This fitting joins a boat motor's upright aluminium shaft to its submerged steel pod, and leads two 4.6 mm cables from one to the other in the dry. With the crossing of both axes as datum, the pod is a steel tube 95.25 mm across with a 15 mm cable hole in its top, 38 behind the shaft; the shaft is 31.75 outside and 25.4 inside, its end stands 69 up and carries 37 mm of 1 1/4-18 UNEF thread, which is bonded into the fitting, and a soft cap of 37.7 bore, 20 deep, pushes over the fitting's mouth. It must bear 500 N along the pod's axis in a strike and 20 N m of steering torque, in brackish water; 3,000 a year.

The fitting is a threaded socket, a cable duct and a fairing at once. Investment casting makes them in one hollow piece, and steel lets it be welded to the pod. Its underside is a saddle of the pod's own radius, so a single weld runs round it.

The thread is 34 mm long. Bare, it would unscrew when the motor steers one way, so the bond must hold the 20 N m: 20,000 / (15.9 x π x 31.75 x 34) = 0.37 MPa of shear, where a high-strength threadlocker bears over 5. At the mouth, 103 mm above the pod's axis, a 500 N strike bends a ring of 38.5 x 31.75 with 500 x 103 / 3,011 = 17 MPa. The top 20 mm is 38.5 across, which stretches the cap by 0.8; below it the body is 41.

Under the shaft's end a seat 2.4 mm deep squeezes a 3 mm O-ring, so water that follows the thread stops there. A 22 mm hole lets the cables through into a hump with 2.5 mm walls, which covers the pod's cable hole.

The model, in FreeCAD:

```python
"""Pod socket."""

import math
import FreeCAD as App
import Part
from FreeCAD import Vector

SHAFT_D = 31.75
SHAFT_FOOT = 69
POD_D = 95.25
SHELL_X = (-81, 67)
SOCKET_D = 41
SOCKET_STEP = 83
SOCKET_TOP = 103
HUMP = (-55, 64)


def upright(d, z0, z1):
    return Part.makeCylinder(d / 2, z1 - z0, Vector(0, 0, z0))


def along(d, x0, x1):
    return Part.makeCylinder(d / 2, x1 - x0, Vector(x0, 0, 0), Vector(1, 0, 0))


def blend(d, z0, z1, out):
    """A hollow fillet round an upright boss, which leaves it at z0 and stands out so far at z1."""
    r, way = d / 2, math.copysign(1, z1 - z0)
    start, end = Vector(r, 0, z0), Vector(r + out, 0, z1)
    tangent, chord = Vector(0.03, 0, way), end - start
    # the middle of the arc lies halfway between the directions of tangent and chord
    lean = tangent * (1 / tangent.Length) + chord * (1 / chord.Length)
    middle = start + lean * (chord.Length / lean.Length**2)
    curve = Part.Arc(start, middle, end).toShape()
    sides = Part.makePolygon([end, Vector(r - 2, 0, z1), Vector(r - 2, 0, z0), start])
    profile = Part.Face(Part.Wire([curve] + sides.Edges))
    return profile.revolve(Vector(0, 0, 0), Vector(0, 0, 1), 360)


def spline(points, first, last):
    """A cubic spline through points at parameters 0, 1, 2..., with the given end derivatives."""
    n = len(points) - 1
    head, tail = points[0] + first * (1 / 3), points[-1] - last * (1 / 3)
    diag = [3.5] + [4.0] * (n - 3) + [3.5]
    rhs = [p * 6 for p in points[1:-1]]
    rhs[0] = rhs[0] - head * 1.5
    rhs[-1] = rhs[-1] - tail * 1.5
    for i in range(1, n - 1):
        m = 1 / diag[i - 1]
        diag[i] -= m
        rhs[i] = rhs[i] - rhs[i - 1] * m
    inner = [rhs[-1] * (1 / diag[-1])]
    for i in range(n - 3, -1, -1):
        inner.append((rhs[i] - inner[-1]) * (1 / diag[i]))
    curve = Part.BSplineCurve()
    curve.buildFromPolesMultsKnots(
        [points[0], head] + inner[::-1] + [tail, points[-1]],
        [4] + [1] * (n - 1) + [4],
        [float(k) for k in range(n + 1)],
        False,
        3,
    )
    return curve.toShape()


def section(x, half, top, power, mid, slope):
    """The outline across X at x: half wide each way at height mid, up to top. power: 2 an ellipse, 3 full, 6 nearly square. It leans in from mid by slope, the draft."""
    high = top - mid
    lean = min(slope * high, 0.6 * half)
    fine = []
    for k in range(401):
        t = k * math.pi / 400
        rise = abs(math.sin(t)) ** (2 / power) if 0 < k < 400 else 0
        across = math.copysign(abs(math.cos(t)) ** (2 / power), math.cos(t))
        fine.append(Vector(x, (half - lean * rise) * across, mid + high * rise))
    run = [0]
    for a, b in zip(fine, fine[1:]):
        run.append(run[-1] + (b - a).Length)
    points, i = [fine[0]], 0
    for k in range(1, 16):
        s = run[-1] * k / 16
        while run[i + 1] <= s:
            i += 1
        points.append(fine[i] + (fine[i + 1] - fine[i]) * ((s - run[i]) / (run[i + 1] - run[i])))
    points.append(fine[-1])
    size = run[-1] / 16 / math.hypot(lean, high)
    curve = spline(points, Vector(0, -lean, high) * size, Vector(0, -lean, -high) * size)
    return Part.Wire([curve, Part.makeLine(points[-1], points[0])])


def rounded(row, depth, mid):
    """Rows that close the end at row with a dome over depth."""
    x, half, top = row
    return [
        (x + depth * (0.1 * f + 0.9 * (1 - math.sqrt(1 - f**2))), half * f, mid + (top - mid) * f)
        for f in (0.12, 0.2, 0.3, 0.4, 0.5, 0.6, 0.7, 0.8, 0.87, 0.93, 0.97, 0.99, 1)
    ]


def even(rows, count=20):
    """Rows at even steps, on curves that pass through the given ones and never overshoot them."""
    steps = [math.hypot(b[0] - a[0], max(abs(b[1] - a[1]), abs(b[2] - a[2]))) for a, b in zip(rows, rows[1:])]
    rates = [[(v - u) / h for u, v in zip(a, b)] for a, b, h in zip(rows, rows[1:], steps)]
    slopes = [rates[0]]
    for a, b in zip(rates, rates[1:]):
        slopes.append([2 * p * q / (p + q) if p * q > 0 else 0 for p, q in zip(a, b)])
    slopes.append(rates[-1])
    out = []
    for i in range(count):
        s, k = i * sum(steps) / (count - 1), 0
        while k < len(steps) - 1 and s > steps[k]:
            s, k = s - steps[k], k + 1
        t, h = s / steps[k], steps[k]
        out.append([
            (1 + 2 * t) * (1 - t) ** 2 * a + t * (1 - t) ** 2 * h * p + t * t * (3 - 2 * t) * b + t * t * (t - 1) * h * q
            for a, b, p, q in zip(rows[k], rows[k + 1], slopes[k], slopes[k + 1])
        ])
    return out


def near(rows, k):
    return rows[max(k - 1, 0)], rows[min(k + 1, len(rows) - 1)]


def hump_body(wall=0.0, draft=1.5):
    """The fairing over the motor leads, behind the pod's socket. With wall: the room inside, which reaches 1 past its foot and front."""
    rear, top = HUMP
    mid, past = 38, 1 if wall else 0
    given = [(rear, 18, top - 0.5), (-18, 19, top), (0, 19, top)]
    rows = []
    for k, (x, half, z) in enumerate(given):
        a, b = near(given, k)
        run = b[0] - a[0]
        rows.append((x, half - wall * math.hypot(1, (b[1] - a[1]) / run), z - wall * math.hypot(1, (b[2] - a[2]) / run)))
    first, last = rows[0], rows[-1]
    rows = rounded((first[0] + wall, first[1], first[2]), 27 - wall, mid) + rows[1:-1] + [(last[0] + past, last[1], last[2])]
    rows = even(rows)
    wires = []
    for k, (x, half, z) in enumerate(rows):
        a, b = near(rows, k)
        steep = min(math.hypot(1, (b[1] - a[1]) / (b[0] - a[0])), 4)
        wires.append(section(x, half, z, 2.4, mid - past, math.tan(math.radians(draft)) * steep))
    return Part.makeLoft(wires, True, False, False, 8)


SOCKET_FLOOR = SHAFT_FOOT - 2.4

casting = upright(SOCKET_D, 38, SOCKET_STEP).multiFuse([
    upright(SOCKET_D - 2.5, SOCKET_STEP, SOCKET_TOP),
    hump_body(),
    blend(SOCKET_D - 0.2, 58, 40, 5),
]).removeSplitter()

for tool in (
    hump_body(2.5),
    upright(SOCKET_D - 7, 30, SOCKET_FLOOR - 3),
    upright(22, 30, SOCKET_TOP),
    along(POD_D, *SHELL_X),
    upright(SHAFT_D, SHAFT_FOOT - 0.5, SOCKET_TOP),
    upright(30.5, SOCKET_FLOOR, SOCKET_TOP),
):
    casting = casting.cut(tool)

result = casting.removeSplitter()
Part.show(result)
```
